Inside a transformer's oil tank, phase L3 of the 400 V winding has to reach its bushing. We need the rigid conductor between the winding's lead and a short flexible link, 300 a year.

Datum is the middle of the joint on the lead; x runs right, z up. Both joints are 40 × 40 mm laps on the conductor's front face: one at (0, 0), the other at (96.5, 120). An insulating board stands directly behind, from z = 34 upward, with a hole for an M8 bolt at (96.5, 60).

The conductor of phase L2 fills the space left of x = 21.5 and above z = 40. Keep at least 5.5 mm from it.

The current is 577 A continuously, in oil of up to 100 °C. In a short circuit the peak is 26 kA; with phases 60 mm apart that pushes with 2 × 10⁻⁷ × 26 000² / 0.06 = 2250 N/m.

Three fixed points set the route: across from the lead, then straight up past the bolt to the flexible link. This L also stays 20 mm under phase L2 and 55 mm beside it.

- **Section 40 × 6 mm.** It matches the laps and carries 577 / 240 = 2.4 A/mm². Beside the 9 mm bolt hole it is 577 / 186 = 3.1, for a few millimetres only.
- **Cut, not bent.** The inner corner has a 5 mm radius. Bending a 40 mm bar on edge that tightly would stretch its outer side by 20 / 25 = 80 %, which copper can't stand. So I laser-cut the L from 6 mm copper plate.
- **One bolt.** The centre line is about 246 mm long, so a short circuit pushes with some 2.25 × 246 = 550 N. Even if all of it acted 100 mm from the bolt, bending on edge would give 55 000 / 1580 = 35 MPa.

The copper stays bare, since both joints are brazed and the rest lies in oil.

The model, in FreeCAD:

```python
"""Link bar L3."""

import FreeCAD as App
import Part
from FreeCAD import Vector

BACK = Vector(0, 1, 0)


def row(count, pitch, middle=0):
    return [middle + (i - (count - 1) / 2) * pitch for i in range(count)]


CLEAR = {4: 4.5, 5: 5.5, 6: 6.6, 8: 9, 10: 11, 12: 13.5, 20: 21}
BASE_H = 50
LV_OPENING = (620, 1815)
LV_MID = sum(LV_OPENING) / 2
TANK_X = 700
FLOOR_T = 6
TANK_FLOOR = BASE_H + FLOOR_T
POLE_PITCH, MAIN_X = 95, LV_MID - 180
POLE_X = row(3, POLE_PITCH, MAIN_X)
LIMB_PITCH = 336
WINDOW_H = 450
PACKETS = [(170, 58), (150, 98), (120, 134), (90, 154), (50, 172)]  # width of the strips, depth of the stack
CORE_W = PACKETS[0][0]
YOKE_Z = (WINDOW_H + CORE_W) / 2  # from the coils' middle
FOOT_UNDER = 30
CORE_Z = TANK_FLOOR + FOOT_UNDER + CORE_W / 2 + YOKE_Z
COIL_H = 430
LEAD_W = 40
LEAD_T = 6
LEAD_LAP = 60
LAP_Z = CORE_Z + COIL_H / 2 + LEAD_LAP
LINK_Z = (LAP_Z + 120, LAP_Z + 60, LAP_Z)
LINK_BOLTS = [[(x, z) for x in xs] for xs, z in zip(((605, 880), (780, POLE_X[1] - 25)), LINK_Z)] + [[(POLE_X[2], LINK_Z[1])]]
COIL_X = row(3, LIMB_PITCH)


def fillet_corner(shape, x, z, radius):
    middle = Vector(x, LEAD_T / 2, z)
    edges = [e for e in shape.Edges if e.CenterOfMass.distanceToPoint(middle) < 0.01]
    return shape.makeFillet(radius, edges)


pole = 2

foot, top = (TANK_X + COIL_X[pole], LAP_Z), (POLE_X[pole], LINK_Z[0])
run, rise = top[0] - foot[0], top[1] - foot[1]
half = LEAD_W / 2
bend = half + 5  # radius of the centre line

# an L from the foot at the origin, half a width longer at both ends
outline = [
    (-half, -half),
    (run + half, -half),
    (run + half, rise + half),
    (run - half, rise + half),
    (run - half, half),
    (-half, half),
]
points = [Vector(x, 0, z) for x, z in outline]
part = Part.Face(Part.makePolygon(points + points[:1])).extrude(BACK * LEAD_T)
part = fillet_corner(part, run + half, -half, bend + half)
part = fillet_corner(part, run - half, half, bend - half)

for x, z in LINK_BOLTS[pole]:
    part = part.cut(Part.makeCylinder(CLEAR[8] / 2, LEAD_T, Vector(x - foot[0], 0, z - LAP_Z), BACK))

result = part
Part.show(result)
```
